A patient's forearm lies in this open cradle, padded and strapped, while a robot guides it. From a line across its front, 3 mm behind a round hand plate that it mustn't touch, it is carried under its middle on a support that ends at 56 mm, by M4 screws at (38, ±9), (43, 0) and (7, 0) whose heads mustn't stand up into the pad. Two straps, 44 mm wide and 3 mm thick, come up from beneath at 82 and 212 mm; forearms differ in size, the wrist must stay free, 45 N may rest on the far end, about 250 mm back, and 60 are made a year.

Sheet metal gives a light, smooth cradle without tooling. Aluminium 5052 bends well, and 3 mm is thick enough to countersink the M4 heads flush.

The floor is flat for 28 mm, just enough for the screw heads, which end 13.5 mm from the middle. Each side then rolls up at 36 mm inside radius to 45° and runs on straight for 20 mm. The open shape takes thin and thick arms. The straight part holds the strap slots, 54 x 9 mm, so a strap passes with room to settle.

The piece is 255 mm long. The straight walls start only 32 to 48 mm from the front, and the rolled sides sweep back, which frees the wrist. With 45 N on the far end the bending at the support's end is 9 N m. Even through the slots the section keeps about 860 mm³, so the stress is near 10 MPa. The outline is laser cut flat, rolled, tumbled and painted.

CAD program (CadQuery, mm):

```python
"""Trough."""

import math
import cadquery as cq

LEAF_LIFT = 8
CLEARANCE = {2.5: 2.9, 3: 3.4, 4: 4.5, 5: 5.5, 6: 6.6, 8: 9, 10: 11}
TONGUE_T = 5
LEAF_T = 0.8
PACKER_T = 2
TROUGH_BOLTS = [(38, -9), (38, 9)]
HEEL_PINS = [(15.5, -9), (15.5, 9)]
HOLD_DOWN = (7, 0)
TROUGH_T, TROUGH_FLOOR, TROUGH_R, TROUGH_ANGLE, TROUGH_WALL, TROUGH_L, TROUGH_TAPER = 3, 14, 36, 45, 20, 256, 44
STRAP_W = 44
STRAP_X = (82, 212)
STRAP_SLOT = (5, 14)


def sin(degrees):
    return math.sin(math.radians(degrees))


def cos(degrees):
    return math.cos(math.radians(degrees))


SLEEVE_NUT_L = 10  # sleeve length under the head
SLEEVE_NUT_HEAD = 12  # head diameter
LEAF_DROP = PACKER_T + LEAF_T
HEEL_EDGE = HEEL_PINS[0][0] - 1.6
LIFT_STOP = (HEEL_EDGE + ((LEAF_DROP + SLEEVE_NUT_L) * cos(LEAF_LIFT) - LEAF_DROP - TONGUE_T) / sin(LEAF_LIFT) - SLEEVE_NUT_HEAD / 2, 0)


def on_bend(heading, height):
    """The y and z of a point in the bend, at a height above the sheet's underside."""
    outer = TROUGH_R + TROUGH_T
    return TROUGH_FLOOR + (outer - height) * sin(heading), outer - (outer - height) * cos(heading)


def taper_nose(start, length):
    """Sweeps the rolled side back from the floor's front corner."""
    ribs = []
    for k in range(7):
        heading = max(k, 0.001) * TROUGH_ANGLE / 6
        x = start + length * (k / 6) ** 1.6
        corners = [(-10, -1), (x, -1), (x, TROUGH_T + 1), (-10, TROUGH_T + 1)]
        ribs.append(cq.Wire.makePolygon([cq.Vector(u, *on_bend(heading, w)) for u, w in corners], close=True))
    return cq.Workplane(obj=cq.Solid.makeLoft(ribs))


# floor and rolled side, toward +y
half = (
    cq.Workplane("YZ", origin=(1, 0, 0))
    .moveTo(0, 0)
    .lineTo(TROUGH_FLOOR, 0)
    .threePointArc(on_bend(TROUGH_ANGLE / 2, 0), on_bend(TROUGH_ANGLE, 0))
    .lineTo(*on_bend(TROUGH_ANGLE, TROUGH_T))
    .threePointArc(on_bend(TROUGH_ANGLE / 2, TROUGH_T), (TROUGH_FLOOR, TROUGH_T))
    .lineTo(0, TROUGH_T)
    .close()
    .extrude(TROUGH_L - 1)
    .cut(taper_nose(2, TROUGH_TAPER - 14))
)

# straight wall: x along the trough, y up the wall
wall_plane = cq.Plane(
    origin=(0, *on_bend(TROUGH_ANGLE, 0)),
    xDir=(1, 0, 0),
    normal=(0, -sin(TROUGH_ANGLE), cos(TROUGH_ANGLE)),
)
wall_outline = (
    cq.Sketch()
    .polygon([
        (TROUGH_TAPER - 12, 0),
        (TROUGH_L, 0),
        (TROUGH_L, TROUGH_WALL),
        (TROUGH_TAPER + 4, TROUGH_WALL),
        (TROUGH_TAPER - 12, 0),
    ])
    .vertices(">Y")
    .fillet(12)
)
strap_slots = (
    cq.Sketch()
    .push([(x, sum(STRAP_SLOT) / 2) for x in STRAP_X])
    .rect(STRAP_W + 10, STRAP_SLOT[1] - STRAP_SLOT[0])
    .reset()
    .vertices()
    .fillet(3)
)
wall = (
    cq.Workplane(wall_plane)
    .placeSketch(wall_outline)
    .extrude(TROUGH_T)
    .cut(cq.Workplane(wall_plane).workplane(offset=-1).placeSketch(strap_slots).extrude(TROUGH_T + 2))
)

trough = half.union(wall).mirror("XZ", union=True)

# countersinks for ISO 10642 heads
trough = (
    trough.copyWorkplane(cq.Workplane("XY", origin=(0, 0, TROUGH_T)))
    .pushPoints(TROUGH_BOLTS + [LIFT_STOP, HOLD_DOWN])
    .cskHole(CLEARANCE[4], 2 * 1.12 * 4, 90)
)

result = trough
```
